- Top deck of a six-legged classroom robot; 600 a year. It ties six hip drives together and carries a 0.2 kg payload.
- Datum: robot's centre, y to the rear, mm.
- Drives: axes at (±92.5, 0) and (±62, ±121), the corner ones pointing out at 45°. Tops 20 wide; M2 threads 20 (±7 across) and 27 inboard of the axis. An 18 mm collar surrounds each axis.
- Side wall below: 2.2 mm pegs at (-11.4, 98.6), (42.1, 25).
- Dome, 94 across, centred (0, -46): three M3 threads on radius 42.5, one rearmost.
- Sensor stand: M3 at (±15, -63.5); its lead passes a 14 mm grommet at (0, -20).
- Circuit board hung below: M3 at (±34, 29), (±29, 78); pin ports at (0, 42), (±18, 56), aerial at (0, 89).
- Switch, 19.2 × 13 cut-out, at (-22, 16); M12 socket, 11 across flats, at (26, 16).
- Children touch its edges.

Everything mounts on one level, so a flat sheet does the job. I cut it by laser from 1.2 mm 5052, which needs no tool and puts every hole in place in one pass.

The outline is a figure of eight: a 56 mm radius under the dome and 48 mm over the board. A 20 mm wide lobe runs out to each drive. Each lobe ends in a 12 mm radius notch, 3 mm clear of the drive's collar. Large coves, up to 35 mm in radius, lead the lobes into the body without sharp inner corners.

The drive screws get 2.4 mm holes, so that all 18 find their threads. The peg holes are 2.5 mm. Four 4.2 mm holes take clinched standoffs for the board. The socket's hole keeps two flats, so the socket can't turn when its nut is tightened. Windows open over the ports and aerial, and a 14 × 10 slot at the side lets add-on leads through.

The open edges are broken 0.3 mm on a mill, because a plate this limp would suffer in a tumbler. Powder coat follows, with the four standoff holes and their rims masked: 0.06 mm of coat all round would narrow them to 4.08 mm, too tight for the 4.2 mm shanks, and the standoffs must clinch in bare metal.

The part in FreeCAD (millimetres):

```python
"""Upper plate."""

import FreeCAD as App
import Part
from FreeCAD import Vector
import math

MIDDLE_X = 92.5
CORNER_X, CORNER_Y = 62, 121
HIPS = {1: (MIDDLE_X, 0, 0), 2: (CORNER_X, CORNER_Y, 45), 3: (-CORNER_X, CORNER_Y, 135),
        4: (-MIDDLE_X, 0, 180), 5: (-CORNER_X, -CORNER_Y, 225), 6: (CORNER_X, -CORNER_Y, 315)}  # x, y, heading
THIN = 1.2
CORNER = 1.5  # on sheet corners that a hand can touch
M2_CLEAR = 2.4
M3_CLEAR = 3.4
CLINCH_HOLE = 4.2  # shank of M3 self-clinching nuts and standoffs
SERVO_L, SERVO_W, SERVO_H = 40, 20, 40.5
HORN_SIDE = [(-20, 7), (-20, -7), (-27, 0)]  # M2 holes in the horn face
FRONT_Y, FRONT_R, REAR_Y, REAR_R, WAIST_X = -46, 56, 56, 48, 46
LOBE_END, LOBE_NOTCH, END_COVE, SIDE_COVE, MIDDLE_COVE = 10.5, 12, 35, 14, 8
WALL, WALL_SET_IN, DRAFT = 2.4, 2, 1
WALL_H = SERVO_H - 0.3  # the servos, not the wall, space the plates
STUB_X = 60
PEG_HOLE = 2.5
PEG_Y = 25
PEG_ANGLE = 105
LEAD_SLOT = (47, 0, 14, 10)  # x, y, length, width: for the leads of add-ons
DOME_BOSS_R = 42.5
DOME_BOSS_START = 90
RANGER_Y = -71.5
SPACER_L = 4
STAND_Y = RANGER_Y - SPACER_L
STAND_SCREWS = (30, 12)
GROMMET_Y = -20
GROMMET_HOLE = 14
SWITCH_AT, JACK_AT, JACK_PLAY = (-22, 16), (26, 16), 0.2
ROCKER_SWITCH_CUT_L = 19.2  # cut-out length
ROCKER_SWITCH_CUT_W = 13  # cut-out width
DC_PANEL_SOCKET_NECK = 12  # major diameter of the neck's thread
DC_PANEL_SOCKET_FLATS = 11  # across the neck's two flats
MAIN_HOLES = [(34, -27), (-34, -27), (29, 22), (-29, 22)]
JUMPERS_AT, GPIO_AT, AUX_AT, AERIAL_AT = (0, -14), (-18, 0), (18, 0), (0, 33)
PORT_WINDOWS = [(JUMPERS_AT, 32, 8), (GPIO_AT, 22, 11), (AUX_AT, 22, 13), (AERIAL_AT, 20, 9)]


def sin(a):
    return math.sin(math.radians(a))


def cos(a):
    return math.cos(math.radians(a))


def tan(a):
    return math.tan(math.radians(a))


def seat(n):
    """Where the hip servo of leg n stands in the body; x points out along the leg."""
    x, y, heading = HIPS[n]
    return App.Placement(Vector(x, y, 0), App.Rotation(Vector(0, 0, 1), heading))


def on_seats(spots):
    points = [seat(n).multVec(Vector(x, y, 0)) for n in HIPS for x, y in spots]
    return [(p.x, p.y) for p in points]


def on_board(spots):
    return [(x, REAR_Y + y) for x, y in spots]


def corners(solid, test):
    """The upright edges of a plate whose x and y pass the test."""
    return [e for e in solid.Edges
            if abs(e.CenterOfMass.z - THIN / 2) < 0.01 and test(e.CenterOfMass.x, e.CenterOfMass.y)]


def line(a, b):
    return Part.LineSegment(Vector(*a, 0), Vector(*b, 0)).toShape()


def arc(a, b, c):
    return Part.Arc(Vector(*a, 0), Vector(*b, 0), Vector(*c, 0)).toShape()


def prism(edges):
    return Part.Face(Part.Wire(edges)).extrude(Vector(0, 0, THIN))


def holes(spots, diameter):
    return [Part.makeCylinder(diameter / 2, THIN, Vector(x, y, 0)) for x, y in spots]


def window(at, length, width, radius=0):
    box = Part.makeBox(length, width, THIN, Vector(at[0] - length / 2, at[1] - width / 2, 0))
    return box.makeFillet(radius, corners(box, lambda x, y: True)) if radius else box


def figure_of_eight():
    # an arc of the rear's radius leads from each side of the waist into the rear circle
    cove_x = WAIST_X + REAR_R
    cove_y = REAR_Y - math.sqrt((2 * REAR_R) ** 2 - cove_x ** 2)
    half = math.degrees(math.asin((REAR_Y - cove_y) / (2 * REAR_R))) / 2
    mid_x, mid_y = cove_x - REAR_R * cos(half), cove_y + REAR_R * sin(half)
    end_x, end_y = cove_x / 2, (cove_y + REAR_Y) / 2
    return prism([
        arc((-FRONT_R, FRONT_Y), (0, FRONT_Y - FRONT_R), (FRONT_R, FRONT_Y)),
        line((FRONT_R, FRONT_Y), (FRONT_R, 0)),
        line((FRONT_R, 0), (WAIST_X, 0)),
        line((WAIST_X, 0), (WAIST_X, cove_y)),
        arc((WAIST_X, cove_y), (mid_x, mid_y), (end_x, end_y)),
        arc((end_x, end_y), (0, REAR_Y + REAR_R), (-end_x, end_y)),
        arc((-end_x, end_y), (-mid_x, mid_y), (-WAIST_X, cove_y)),
        line((-WAIST_X, cove_y), (-WAIST_X, 0)),
        line((-WAIST_X, 0), (-FRONT_R, 0)),
        line((-FRONT_R, 0), (-FRONT_R, FRONT_Y)),
    ])


def plate_outline():
    """The figure of eight with a lobe for each hip servo."""
    lobe = Part.makeBox(SERVO_L, SERVO_W, THIN, Vector(-LOBE_END - SERVO_L, -SERVO_W / 2, 0))
    plate = figure_of_eight().fuse([lobe.transformed(seat(n).toMatrix()) for n in HIPS]).removeSplitter()
    plate = plate.makeFillet(END_COVE, corners(plate, lambda x, y: REAR_Y + SERVO_W < abs(y) < CORNER_Y - SERVO_W and abs(x) < CORNER_X / 2))
    plate = plate.makeFillet(SIDE_COVE, corners(plate, lambda x, y: REAR_Y + SERVO_W < abs(y) < CORNER_Y - SERVO_L / 2 - SERVO_W / 2 and abs(x) > CORNER_X / 2))
    plate = plate.makeFillet(MIDDLE_COVE, corners(plate, lambda x, y: abs(y) < SERVO_W and abs(x) < STUB_X))
    notch = Part.makeCylinder(LOBE_NOTCH, THIN)
    plate = plate.cut([notch.transformed(seat(n).toMatrix()) for n in HIPS])
    return plate.makeFillet(CORNER, corners(plate, lambda x, y: any(LOBE_NOTCH + 1 < math.dist((x, y), hip[:2]) < SERVO_W for hip in HIPS.values())))


DOME_BOSSES = [(DOME_BOSS_R * cos(DOME_BOSS_START + 120 * k), DOME_BOSS_R * sin(DOME_BOSS_START + 120 * k)) for k in range(3)]
STAND_SPOTS = [(side * STAND_SCREWS[0] / 2, STAND_Y + STAND_SCREWS[1]) for side in (1, -1)]
RIM, RIM_LEAN = WALL_SET_IN + WALL / 2, WALL_H * tan(DRAFT)  # from the plates' edge to the middle of the wall's lower rim, and on to its upper
UPPER_PEGS = [((REAR_R - RIM - RIM_LEAN) * cos(PEG_ANGLE), REAR_Y + (REAR_R - RIM - RIM_LEAN) * sin(PEG_ANGLE)), (WAIST_X - RIM - RIM_LEAN, PEG_Y)]

cuts = holes(on_seats(HORN_SIDE), M2_CLEAR)
cuts += holes(UPPER_PEGS, PEG_HOLE)
cuts.append(window(LEAD_SLOT[:2], *LEAD_SLOT[2:], 1))
cuts += holes([(x, FRONT_Y + y) for x, y in DOME_BOSSES] + STAND_SPOTS, M3_CLEAR)
cuts += holes(on_board(MAIN_HOLES), CLINCH_HOLE)
cuts += holes([(0, GROMMET_Y)], GROMMET_HOLE)
for at, length, width in PORT_WINDOWS:
    cuts.append(window(on_board([at])[0], length, width, 1.5))  # ports and aerial
cuts.append(window(SWITCH_AT, ROCKER_SWITCH_CUT_L, ROCKER_SWITCH_CUT_W))  # cut-out of a 21 x 15 rocker switch

jack_r = (DC_PANEL_SOCKET_NECK + JACK_PLAY) / 2
flat_y = (DC_PANEL_SOCKET_FLATS + JACK_PLAY) / 2
flat_x = math.sqrt(jack_r ** 2 - flat_y ** 2)
jack = prism([
    line((-flat_x, -flat_y), (flat_x, -flat_y)),
    arc((flat_x, -flat_y), (jack_r, 0), (flat_x, flat_y)),
    line((flat_x, flat_y), (-flat_x, flat_y)),
    arc((-flat_x, flat_y), (-jack_r, 0), (-flat_x, -flat_y)),
])
cuts.append(jack.translated(Vector(*JACK_AT, 0)))  # M12 charge socket with two flats

result = plate_outline().cut(cuts).removeSplitter()
Part.show(result)
```
